A rear castor stands beside the steel arm that carries it, so something must bridge from one to the other. From the castor's vertical axis, the arm's flat side face is 42 mm away, and the castor's 76 mm square head bears upward against the part with four M6 threads on a 58 mm square. The castor is rated at 2.5 kN, trails its axis by 22 mm and meets 5 mm door sills; the arm is S355 steel that can be welded, and the vehicle's programme takes 1,000 of these parts a year.

The castor's axis lies 42 mm out from the arm, so this is a short cantilever. A flat plate of S355, laser-cut and welded along one edge, is the least work, and it matches the arm's steel.

The wheel can trail another 22 mm outward, so at the weld 2,500 N × 64 mm gives 160 N m. A plate 76 wide and 10 thick has 76 × 10² / 6 = 1,267 mm³, so the stress is 126 MPa. That leaves a reserve for the knocks at sills, which also twist the joint; the ends of the weld are the place to watch in tests.

The plate is as wide as the castor's head and 80 long: 42 to the arm and 38 beyond the axis, so the head is backed over its whole face. Four 6.6 mm holes take the M6 screws from above. The two free corners are rounded to 8 mm, while those at the weld stay square to give it its full length.

CAD program (build123d, mm):

```python
"""Castor shelf. About the rear castor's axis; its edge toward +y is welded to the carrier."""

from build123d import *

REAR_CASTOR_Y = 200
CASTOR_PLATE = 76
CASTOR_PITCH = 58
SHELF_T = 10
CARRIER_Y = 254
CARRIER_T = 12
MIN_Z = (Align.CENTER, Align.CENTER, Align.MIN)
SUB = Mode.SUBTRACT


def square_of(w, h=None):
    return [(sx * w / 2, sy * (h or w) / 2) for sx in (-1, 1) for sy in (-1, 1)]


CLEAR = {3: 3.4, 4: 4.5, 5: 5.5, 6: 6.6, 8: 9, 10: 11}


def raised(points, z):
    return [(p[0], p[1], z) for p in points]


def holes(points, d, z0=-500, z1=500):
    with Locations(*raised(points, z0)):
        Cylinder(d / 2, z1 - z0, align=MIN_Z, mode=SUB)


with BuildPart() as shelf:
    with BuildSketch() as plan:
        with Locations((0, -CASTOR_PLATE / 2)):
            Rectangle(CASTOR_PLATE, CASTOR_PLATE / 2 + CARRIER_Y - CARRIER_T - REAR_CASTOR_Y, align=(Align.CENTER, Align.MIN))
        fillet(plan.vertices().group_by(Axis.Y)[0], 8)
    extrude(amount=SHELF_T)
    holes(square_of(CASTOR_PITCH), CLEAR[6])

result = shelf.part
```
